When a prosthetic knee reaches straight, two polyurethane rollers in its head land on the shin. We need the part that carries both rollers on their pin. Positions are from the middle of the pin.

- Pin: a hardened 6 mm dowel, fixed in two cheeks whose inner faces are 41 mm apart. It is pushed through last, with the rollers already in place.
- Rollers: bore 9 mm, outside 15 mm, 10 mm wide, centred 8.5 mm to each side. They must not wander sideways.
- Load: 1.9 kN in ordinary use and 4.6 kN at worst, shared by both rollers, square to the pin.
- The pin must not be left to take the bending: alone it would see about 1,300 MPa.
- Sweat and rain reach it.
- 200 are needed a year.

The bending has to go into this part, so it spans almost the whole gap: 40.7 mm long between cheeks 41 mm apart. Its ends rest on the pin right beside the cheeks. Under load it bows against the pin, which bends with it and takes a share by stiffness: 64 mm⁴ against the sleeve's 284 mm⁴ at the roller seats, so about a fifth of the moment. That is 5 Nm, or roughly 235 MPa in place of 1,300, which a hardened dowel carries. The sleeve is reckoned below as if it bore the whole.

Each roller passes 2.3 kN at 11.9 mm from the sleeve's end, or 27 Nm. At the roller seats, Ø9.2 outside and Ø6.1 inside, that gives 27 Nm / 62 mm³, about 440 MPa. Stainless 420, turned and then hardened and tempered, carries it and stands sweat.

The outside is Ø10 with two grooves, 10 mm wide and Ø9.2. The rollers' 9 mm bores are stretched over the ends and snap into the grooves, so no rings or spacers are needed. The Ø6.1 bore lets the dowel slide through.

CAD program (CadQuery, mm):

```python
"""Roller sleeve."""

import cadquery as cq

SIDES = (1, -1)  # one roller to each side of the middle, along the pin (z)
ROLLER_WIDE = 10
ROLLER_PIN_D = 6
ROLLER_X = 8.5
ROLLER_SEAT_D = 9.2
ROLLER_SLEEVE_D = 10
ROLLER_SLEEVE_HALF = 20.35
ROLLER_SLEEVE_OUT = [
    (ROLLER_SLEEVE_D / 2 - 0.4, -ROLLER_SLEEVE_HALF),
    (ROLLER_SLEEVE_D / 2, 0.4 - ROLLER_SLEEVE_HALF),
    (ROLLER_SLEEVE_D / 2, ROLLER_SLEEVE_HALF - 0.4),
    (ROLLER_SLEEVE_D / 2 - 0.4, ROLLER_SLEEVE_HALF),
]
ROLLER_SLEEVE_BORE = ROLLER_PIN_D + 0.1

bore = [
    (ROLLER_SLEEVE_BORE / 2, ROLLER_SLEEVE_HALF),
    (ROLLER_SLEEVE_BORE / 2, -ROLLER_SLEEVE_HALF),
]

piece = (
    cq.Workplane("XZ")
    .polyline(ROLLER_SLEEVE_OUT + bore)
    .close()
    .revolve(360, (0, 0, 0), (0, 1, 0))
)

for s in SIDES:
    groove = (
        cq.Workplane("XY", origin=(0, 0, s * ROLLER_X - ROLLER_WIDE / 2))
        .circle(ROLLER_SEAT_D)
        .circle(ROLLER_SEAT_D / 2)
        .extrude(ROLLER_WIDE)
    )
    piece = piece.cut(groove)

result = piece
```
